This is the axle on which a stabiliser's plastic roller turns. It stands on the sawn end of the stabiliser arm, a 40 mm square steel tube with a 5 mm wall, in line with the tube. The roller has a 25 mm bore that is 60 mm long, must spin freely, and is kept on by a 30 mm washer under an M10 screw. The floor may push on the roller with 2.9 kN, at worst 57 mm from the arm's end of the bore. It gets wet and dirty. Three hundred are made a year.

The worst push gives 2.9 kN × 57 mm = 165 N·m at the root of the shaft. A 24.7 mm shaft sees 112 MPa there, which S355 takes, and it runs with 0.3 mm of play in the roller.

Shaft and flange are turned in one piece, so the most stressed section has no weld. The flange is 42 mm across and 7 mm thick. It covers the tube's 30 mm opening but for 0.2 mm at the corners, which the weld closes, and its rim reaches 1 mm past the tube's flats for the weld.

The shaft stands 61 mm out of the flange, 1 mm more than the roller's bore. The washer then clamps on the shaft's end, and the roller stays free. An M10 thread, 20 mm deep, takes the screw. The shaft's end and the flange's rim at the tube have 1 mm chamfers. The piece is welded bare and zinc-plated afterwards, together with the arm, as zinc in the weld would give pores and harmful fumes.

The model, in build123d:

```python
"""Roller stub."""

from math import radians, tan
from build123d import *

Z = Vector(0, 0, 1)
PITCH = {3: 0.5, 4: 0.7, 5: 0.8, 6: 1, 8: 1.25, 10: 1.5, 12: 1.75, 16: 2, 20: 2.5}
STAB_TUBE = 40
ROLLER_L = 66
ROLLER_FLANGE = 7
BIG_PIN = 25


def at(x, y, z, way=Z, across=None):
    """A place whose z axis points along way."""
    return Plane((x, y, z), x_dir=across, z_dir=way).location


UP_FROM = (Align.CENTER, Align.CENTER, Align.MIN)


def boss(d, length, start=(0, 0, 0), way=Z, mode=Mode.ADD):
    with Locations(at(*start, way)):
        Cylinder(d / 2, length, align=UP_FROM, mode=mode)


def bore(d, depth, start=(0, 0, 0), way=Z):
    boss(d, depth, start, way, Mode.SUBTRACT)


def drilled(d, depth, start=(0, 0, 0), way=Z):
    """A blind hole that ends in the drill's point."""
    bore(d, depth, start, way)
    with Locations(at(*(Vector(start) + way * depth), way)):
        Cone(d / 2, 0, d / 2 / tan(radians(59)), align=UP_FROM, mode=Mode.SUBTRACT)


def tapped(d, depth, start=(0, 0, 0), way=Z):
    """A blind thread over its core hole."""
    drilled(round(d - PITCH[d] + 0.01, 1), depth + 3 * PITCH[d], start, way)
    bore(d, depth, start, way)


def break_ends(part, size):
    """A lead-in on each round edge of both end faces."""
    rims = part.edges().filter_by(GeomType.CIRCLE).group_by(Axis.Z)
    chamfer(rims[0] + rims[-1], size)


length = ROLLER_FLANGE + ROLLER_L - 5
with BuildPart() as part:
    boss(STAB_TUBE + 2, ROLLER_FLANGE)
    boss(BIG_PIN - 0.3, length)
    break_ends(part, 1)
    tapped(10, 20, (0, 0, length), -Z)

result = part.part
```
